- Joins a vacuum bar to its sprung hanger. Two hangers, 840 apart, carry each bar, which may rise 15, also at one end alone.
- Datum: the bar's top, on the hanger's axis. The bar is 100 wide, with four M5 threads at 44 along it and 72 across.
- Above hangs a fixed barrel: lower rim at a height of 62, bore 38.6, roof at 103.
- A shoulder screw comes down the axis. Its 16 mm shoulder ends at a height of 38, followed by an M12 thread 18 long.
- Round it stands a spring of 25 outside diameter, 65 long at rest, against the barrel's roof.
- The bell stops the bar's rise against the barrel's rim.
- An M8 knob screw in the barrel's side, at a height of 77, is turned in against the bell to lock the bar at any point of its rise.
- Pull on the screw: up to 400 N. Wood dust.
- 360 a year.

Everything here is round about one axis, so I turn it from 6061 and then drill the flange. A 98 mm flange, 6 mm thick, fits the bar's width and takes the four screws.

The heights follow from the rest position. The shoulder screw and the spring both end at 38 mm, so there lies the floor of a 28 mm pocket, with an M12 thread 22 mm deep below it. The screw fills 18 mm of that, one and a half diameters. The stop is a shoulder at 47 mm, exactly 15 below the barrel's rim.

A 36 mm neck rises from it into the barrel and keeps dust off the spring. In the 38.6 mm bore it has 1.3 mm all round, so the bar can tilt when one end rises alone. The knob screw locks on the neck too: at 77 mm its tip meets the plain side from rest to full rise. The neck ends at 87 mm, which still leaves 1 mm to the roof after the full rise; the shoulder, with 8 mm of wall under it, takes the blow, not the 4 mm wall of the neck. A dome joins body and shoulder.

CAD program (CadQuery, mm):

```python
"""Hanger bell."""

import cadquery as cq

CORE = {4: 3.3, 5: 4.2, 6: 5, 8: 6.8, 10: 8.5, 12: 10.2, 16: 14}
CLEAR = {4: 4.5, 5: 5.5, 6: 6.6, 8: 9, 10: 11, 12: 13.5, 16: 17.5}
MEMBER_TOP = 632
BAR_Z = 475
BAR_H = 50
BAR_TOP = BAR_Z + BAR_H
ROUND_FLANGE_D, ROUND_FLANGE_T, ROUND_FLANGE_HOLES = 98, 6, (44, 72)
FLOAT = 15
HANGER_T = 18
BARREL_L = 45
BELL_D = 72
BELL_SKIRT = 24
BELL_SHOULDER = 44
NECK_D = 36
SPRING_POCKET = 28
BELL_THREAD_L = 22
BUSH = (16.6, 22, 22, 28, 3)
PLUNGER_L = 90
PLUNGER_TOP = MEMBER_TOP + HANGER_T + BUSH[4]
SPRING_Z, BARREL_ROOF = PLUNGER_TOP - PLUNGER_L, HANGER_T - BUSH[2]

shoulder, seat_z = MEMBER_TOP - BARREL_L - FLOAT - BAR_TOP, SPRING_Z - BAR_TOP
top = MEMBER_TOP + BARREL_ROOF - FLOAT - 1 - BAR_TOP

bell = (
    cq.Workplane("XZ")
    .moveTo(CORE[12] / 2, 0)
    .lineTo(ROUND_FLANGE_D / 2, 0)
    .lineTo(ROUND_FLANGE_D / 2, ROUND_FLANGE_T - 0.5)
    .lineTo((ROUND_FLANGE_D - 1) / 2, ROUND_FLANGE_T)
    .lineTo(BELL_D / 2, ROUND_FLANGE_T)
    .lineTo(BELL_D / 2, BELL_SKIRT)
    .tangentArcPoint((BELL_SHOULDER / 2, shoulder), relative=False)
    .lineTo(NECK_D / 2, shoulder)
    .lineTo(NECK_D / 2, top - 1)
    .lineTo((NECK_D - 2) / 2, top)
    .lineTo(SPRING_POCKET / 2, top)
    .lineTo(SPRING_POCKET / 2, seat_z)
    .lineTo(CORE[12] / 2, seat_z)
    .close()
    .revolve(360, (0, 0, 0), (0, 1, 0))
)

# flange screw holes
bell = (
    bell.copyWorkplane(cq.Workplane("XY"))
    .rarray(*ROUND_FLANGE_HOLES, 2, 2)
    .circle(CLEAR[5] / 2)
    .cutBlind(ROUND_FLANGE_T)
)

# thread below the spring seat
bell = (
    bell.copyWorkplane(cq.Workplane("XY", origin=(0, 0, seat_z)))
    .circle(12 / 2)
    .cutBlind(-BELL_THREAD_L)
)

result = bell
```
